One part under a centrifuge's deck carries the whole lid lock, at 2,000 a year.

- Datum: x from the middle, y up from the deck's top, z forward from the strikers' centre line.
- The 1.5 mm deck has 5.5 mm holes at x ±135 and ±165, z 0.
- Strikers, 3 x 20 mm, come down at x ±150.
- Hooks swing at z 0 on posts at (±150, -50). The posts stand on this part at z -14.5, with M5 screws from behind. One hook may be pulled up with 279 N.
- Gear motor, behind: shaft at (150, -76), 12 mm boss, three M3 holes evenly spaced at 15.5 mm radius about a point 7 mm lower, one straight below it.
- Lid lifter: M6 pivot at (-20, -24). Its 13 mm spring runs level from an M6 anchor at (-108, -74), z -9.2, to x -26, z -8.5; with the lid shut, to x -19.
- Three switches, two M2 holes each: 4.75 mm left and right of (-84, -42.5), and above and below (-145.3, -100.6) and (113.8, -84.1). Each needs 1 mm of adjustment either way, square to its pair of holes.
- A round guard comes to z -32 at the middle.

Hooks, motor and switches must line up with one another, so all their holes are lasered in one flat blank. It is 3 mm galvanised sheet with a single bend: a web 352 mm wide that fits in front of the guard, and a flange under the deck.

The flange takes four M5 clinched nuts, one 15 mm to each side of each striker. They lie on the strikers' centre line, where the hooks pull. A tug on the lid presses the flange up against the deck, so the screws don't carry it. The web bends: 279 N x 16 mm, taken over 44 mm of its width beside a slot, gives 4,460 / 66 = 68 MPa.

Slots 8 mm wide leave 2.5 mm on each side of a striker. They run out of the flange's front edge, because the strikers reach slightly past it.

The lifter's spring would cut 1.2 mm into the web, so it has an 82 x 10 mm window. A 76 mm window would be nearly 4 mm short: it would end at x -26, and with the lid shut, the spring's eye dips into the web as far as about x -22 and would rub. The 82 mm window ends at x -20 and clears the eye by 2 mm. The switch holes are slots with 1.2 mm of travel either way.

The model, in CadQuery:

```python
"""Lock plate. Here z = 0 is the web's front face, 14.5 mm behind the strikers' centre line; x and y are the brief's."""

from math import asin, cos, degrees, radians, sin
import cadquery as cq

SKIN = 1.5
HEAVY = 3
CLEAR = {2: 2.4, 3: 3.4, 4: 4.5, 5: 5.5, 6: 6.6}
CLINCH = {4: (5.4, 7.9, 2), 5: (6.4, 8.7, 2), 6: (8.7, 11, 4)}  # hole, body, height
MOUNT_ANGLES = (30, 150, 270)
STRIKER_X = 150
STRIKER_Y = 20
HOOK_Y = -50
HOOK_Z = 12.5
HOOK_T = 4
CRANK_DROP = 26
THROW = 4.5
WEB_Y, WEB_HALF, WEB_H, LOCK_SCREW_X = STRIKER_Y + HOOK_Z + HOOK_T / 2, 176, 114, 15
SWING = degrees(asin(THROW / CRANK_DROP))  # to either side of plumb
CRANK_AT = (STRIKER_X, HOOK_Y - CRANK_DROP)
EJECTOR_AT = (-20, -24)
EJECTOR_DROP = 10
SPRING_ANCHOR = (-108, -74, 5.3)
SPRING_WINDOW = (82, 10)
GEAR_OFFSET = 7
GEAR_SCREW_R = 15.5
SWITCH_PITCH = 9.5
SWITCH_PRESSED = 8.5
SWITCH_SET = 1.2
SIDES = (-1, 1)


def link_pin(hook_x, swing):
    """The link pin of the hook at hook_x, swung from plumb."""
    x, y, a = -16, -43, radians(swing)
    return (hook_x + x * cos(a) - y * sin(a), HOOK_Y + x * sin(a) + y * cos(a), 0)


def around(r, angles, centre=(0, 0)):
    return [(centre[0] + r * cos(radians(a)), centre[1] + r * sin(radians(a))) for a in angles]


SWITCH_OFFSET = cq.Location((-5.5, -4.5 - SWITCH_PRESSED, 0))
LID_SWITCH = cq.Location((-84, EJECTOR_AT[1] - EJECTOR_DROP - SWITCH_PRESSED, 0))
HOOK_SWITCH = cq.Location(link_pin(-STRIKER_X, SWING), (0, 0, 1), 90) * SWITCH_OFFSET
OPEN_SWITCH = cq.Location(link_pin(STRIKER_X, -SWING), (0, 0, 1), -90) * SWITCH_OFFSET

LOCK_SCREWS = [(s * STRIKER_X + t * LOCK_SCREW_X, STRIKER_Y) for s in SIDES for t in SIDES]
GEAR_SCREWS = around(GEAR_SCREW_R, MOUNT_ANGLES, (CRANK_AT[0], CRANK_AT[1] - GEAR_OFFSET))
EJECTOR_SCREWS = [EJECTOR_AT, SPRING_ANCHOR[:2]]
SWITCH_HOLES = [cq.Location((s * SWITCH_PITCH / 2, 0, 0)) for s in SIDES]
LOCK_SWITCH_HOLES = [place * hole for place in (LID_SWITCH, HOOK_SWITCH, OPEN_SWITCH) for hole in SWITCH_HOLES]

# the web and its flange, bent to an inside radius of the thickness
plate = (
    cq.Workplane("YZ")
    .workplane(offset=-WEB_HALF)
    .polyline([
        (-WEB_H, -HEAVY),
        (-SKIN, -HEAVY),
        (-SKIN, 24),
        (-SKIN - HEAVY, 24),
        (-SKIN - HEAVY, 0),
        (-WEB_H, 0),
    ])
    .close()
    .extrude(2 * WEB_HALF)
    .edges(cq.selectors.NearestToPointSelector((0, -SKIN - HEAVY, 0)))
    .fillet(HEAVY)
    .edges(cq.selectors.NearestToPointSelector((0, -SKIN, -HEAVY)))
    .fillet(2 * HEAVY)
)

# the strikers pass through the flange
plate = (
    plate.copyWorkplane(cq.Workplane("XY"))
    .rarray(2 * STRIKER_X, 1, 2, 1)
    .slot2D(30, 8, 90)
    .cutThruAll()
)

plate = (
    plate.copyWorkplane(cq.Workplane("XY"))
    .pushPoints([(-STRIKER_X, HOOK_Y), (STRIKER_X, HOOK_Y)])
    .circle(CLEAR[5] / 2)
    .cutBlind(-HEAVY)
    .pushPoints(EJECTOR_SCREWS)
    .circle(3.1)
    .cutBlind(-HEAVY)
    .pushPoints(LOCK_SWITCH_HOLES)  # the switches are set in these slots, on the bench
    .slot2D(2 * SWITCH_SET + CLEAR[2], CLEAR[2], 90)
    .cutBlind(-HEAVY)
    .pushPoints([CRANK_AT])
    .circle(6.15)
    .cutBlind(-HEAVY)
    .pushPoints(GEAR_SCREWS)
    .circle(CLEAR[3] / 2)
    .cutBlind(-HEAVY)
)

spring_window = (
    cq.Workplane("XY", origin=(SPRING_ANCHOR[0] + 6 + SPRING_WINDOW[0] / 2, SPRING_ANCHOR[1], 0))
    .sketch()
    .rect(*SPRING_WINDOW)
    .vertices()
    .fillet(1.5)
    .finalize()
    .extrude(-HEAVY)
)
plate = plate.cut(spring_window)

plate = (
    plate.copyWorkplane(cq.Workplane("XZ"))
    .pushPoints([(x, WEB_Y - y) for x, y in LOCK_SCREWS])
    .circle(CLINCH[5][0] / 2)
    .cutBlind(SKIN + HEAVY)
)

result = plate
```
